In a robot's wrist a toothed belt drives the reducer that tilts the hand, and a short shaft links the two. Distances run outward from the hand's centre plane. The reducer's input hub, bore 14 with a 1 mm flat, lies between 26 and 58. A 6202 ball bearing (15 × 35 × 11) starts at 67, and a belt pulley, also bore 14 with a flat, sits from 84 to 104.

The bearing goes on from the pulley's side, and both hubs slide on by hand. Peak torque is 16 N·m at up to 2,330 rpm, and the belt pulls sideways with about 1 kN at worst. It runs in a closed fork; 200 a year.

The pulley hangs outside the bearing, so bending counts more than twist. With 1 kN at 21.5 mm from the bearing's middle, the 15 mm seat sees 32 × 21,500/(π × 15³) = 65 MPa, reversing with every turn. 42CrMo4 takes that easily. At 200 a year it is a plain bar job on the lathe, with two flats milled after.

The shaft is 78 long. Its 14 mm ends are smaller than the bearing seat, so the bearing passes over the pulley's place without scraping. A 19 mm collar, from 60 to 67, gives the bearing a 2 mm shoulder to press against. The flats run the full length of both 14 mm ends, so each hub slides on in line and is driven without a key.

The part in CadQuery (millimetres):

```python
"""Axis 5 input shaft."""

import cadquery as cq

LEAD_IN = 0.6
SEAT_5_Y = 48
FLAT = 1
PULLEY_W = 20
PULLEY_Y = 84
BEARINGS_Y = (41, 67)


def flat_on(d, z0, z1):
    """The flat on a shaft's end, which drives a hub; it looks along x."""
    return (
        cq.Workplane("XY", origin=(d / 2 - FLAT, 0, z0))
        .box(FLAT + 0.5, d + 12, z1 - z0, centered=(False, True, False))
    )


SHAFT_END = PULLEY_Y + PULLEY_W

result = (
    cq.Workplane("XY", origin=(0, 0, SEAT_5_Y - 22))
    .circle(14 / 2).extrude(34)
    .faces(">Z").workplane().circle(19 / 2).extrude(BEARINGS_Y[1] - (SEAT_5_Y + 12))
    .faces(">Z").workplane().circle(15 / 2).extrude(PULLEY_Y - BEARINGS_Y[1])
    .faces(">Z").workplane().circle(14 / 2).extrude(SHAFT_END - PULLEY_Y)
    .faces("<Z or >Z").edges().chamfer(LEAD_IN)
    .cut(flat_on(14, SEAT_5_Y - 28, SEAT_5_Y + 12))
    .cut(flat_on(14, PULLEY_Y, SHAFT_END + 6))
)
```
